The right front edge of a robot's screen frame, leaning back 20 degrees and 300 mm long, shows bare metal and needs a white cover. It sits on two faces at a right angle: a metal upright, 20 mm wide, in front, and a plastic cheek at the side, 5 mm outside the upright. Two screw heads in the cheek should disappear as well: one 42 mm up and 43 mm behind the upright's front, the other 246 mm up and 36 mm behind. The foot ends level with the lid's top, and the laptop's bezel begins 85 mm in from the cheek's face and must stay clear. At the top, 300 mm up, the cross beam's cover lies square across the strip's end. It carries no load; one is made.

Two faces to cover and nothing to carry: a plain PVC angle, 60 x 60 x 2 mm, does this as bought. It only has to be sawn.

The side leg reaches 58 mm behind the upright's front, past both screw heads, so the cheek's fixings vanish under it. The front leg covers the upright and ends 58 mm in from the cheek's face, 27 mm short of the laptop's bezel.

The strip is 300 mm long at its heel. Its foot is cut at 20 degrees, so that on the leaning frame it ends level with the lid instead of digging in behind. The top is square, to meet the cover of the cross beam.

It has no holes. An elastic adhesive holds it to upright and cheek, so no new screws show and the PVC can grow along the aluminium.

The part in CadQuery (millimetres):

```python
"""Right side strip, drawn lying down: x runs up the frame, y to the back and z in toward the laptop.

The origin is the outer corner at the foot, 2 mm in front of the upright's front.
"""

import math

import cadquery as cq

TRIM_T = 2
TRIM = 60
LEAN = 20
SLOPE_L = 300

strip = (
    cq.Workplane("YZ")
    .polyline([(0, 0), (TRIM, 0), (TRIM, TRIM_T), (TRIM_T, TRIM_T), (TRIM_T, TRIM), (0, TRIM)])
    .close()
    .extrude(SLOPE_L)
)

# its foot is level
foot = (
    cq.Workplane("XY")
    .polyline([(0, 0), (TRIM * math.tan(math.radians(LEAN)), TRIM), (0, TRIM)])
    .close()
    .extrude(TRIM)
)

result = strip.cut(foot)
```
